We need eight of these nozzles a year, four to a craft. Each pushes a small spacecraft with 25 mN, its jet leaning 40 degrees from the seat's normal toward +y.

Take the centre of the seat as datum, z outward. The seat has a 1.5 mm vapour port at the datum, an O-ring of 3 mm bore and 1 mm cord round it in a groove 0.8 deep, and M1.6 threads, 3.8 deep, at x = ±6. The next nozzle's 17 mm flange is centred 18.3 mm away along x. Nothing may stand more than 10 mm above the seat.

The vapour is R236fa at 1.1 bar; a leaking valve upstream could raise it to 7.6 bar. The part works in vacuum.

Thrust sets the throat. A 0.4 mm hole has 0.126 mm²; at 0.11 MPa and a thrust coefficient of about 1.8 that gives 25 mN. Such a small hole must stay clean and keep its edge, so the part is stainless 303, milled and passivated.

The flange is 17 mm across and 2 mm thick, which leaves 1.3 mm to its neighbour. On it stands a 6 x 8.5 mm block, up to 9 mm above the seat, narrow enough to clear the screw heads. Its top is cut at 40 degrees and the exit cone is sunk square to that face: 60 degrees included, 3.5 mm at the mouth.

A 1.5 mm port rises 4.2 mm from the back, 0.6 mm off centre. There it meets the slanted throat and still lies inside the O-ring. Only about 0.6 mm of the fine hole is left, which spares the drill. The flange also has two 1.5 mm holes on the y axis.

The model, in CadQuery:

```python
"""Canted nozzle. Its jet leans toward +y."""

import math
import cadquery as cq

SIDES = (-1, 1)
CLEARANCE = {1.6: 1.8, 2: 2.2, 2.5: 2.9, 3: 3.4}
NOZZLE_D, NOZZLE_FLANGE, NOZZLE_L, NOZZLE_SCREW_R = 17, 2, 9, 6
EXIT_D = 3.5
THROAT_D = 0.4
PORT_D = 1.5
CANT, CANT_BLOCK, CANT_EDGE_Y = 40, (6, 8.5), -1
FLANGE_HOLES = ((CLEARANCE[1.6], [(s * NOZZLE_SCREW_R, 0) for s in SIDES]), (PORT_D, [(0, s * (NOZZLE_SCREW_R + 0.3)) for s in SIDES]))


def nozzle_flange():
    flange = cq.Workplane("XY").circle(NOZZLE_D / 2).extrude(NOZZLE_FLANGE)
    for d, places in FLANGE_HOLES:
        flange = flange.cut(cq.Workplane("XY").pushPoints(places).circle(d / 2).extrude(NOZZLE_FLANGE))
    return flange


EXIT_CONE = 60  # included angle
EXIT_DEPTH = (EXIT_D - THROAT_D) / 2 / math.tan(math.radians(EXIT_CONE / 2))
THROAT_L = 1.7
CANTED_PORT = 4.2


def exit_cone(place):
    cone = (
        cq.Workplane("XZ")
        .polyline([
            (0, 0),
            (EXIT_D / 2, 0),
            (THROAT_D / 2, -EXIT_DEPTH),
            (THROAT_D / 2, -EXIT_DEPTH - THROAT_L),
            (0, -EXIT_DEPTH - THROAT_L),
        ])
        .close()
        .revolve(360, (0, 0, 0), (0, 1, 0))
    )
    return cq.Workplane(obj=cone.val().moved(place))


CANT_FACE = cq.Location((0, CANT_EDGE_Y, NOZZLE_L), (-CANT, 0, 0)) * cq.Location((0, 3.6, 0))

block = (
    cq.Workplane("XY", origin=(0, 0, NOZZLE_FLANGE))
    .rect(*CANT_BLOCK)
    .extrude(NOZZLE_L - NOZZLE_FLANGE)
    .edges("|Z")
    .fillet(1)
)
cant = cq.Workplane("XY").box(12, 12, 8, centered=(True, True, False))
port = cq.Workplane("XY").center(0, -0.6).circle(PORT_D / 2).extrude(CANTED_PORT)

result = (
    nozzle_flange()
    .union(block)
    .cut(cq.Workplane(obj=cant.val().moved(CANT_FACE)))
    .cut(exit_cone(CANT_FACE))
    .cut(port)
)
```
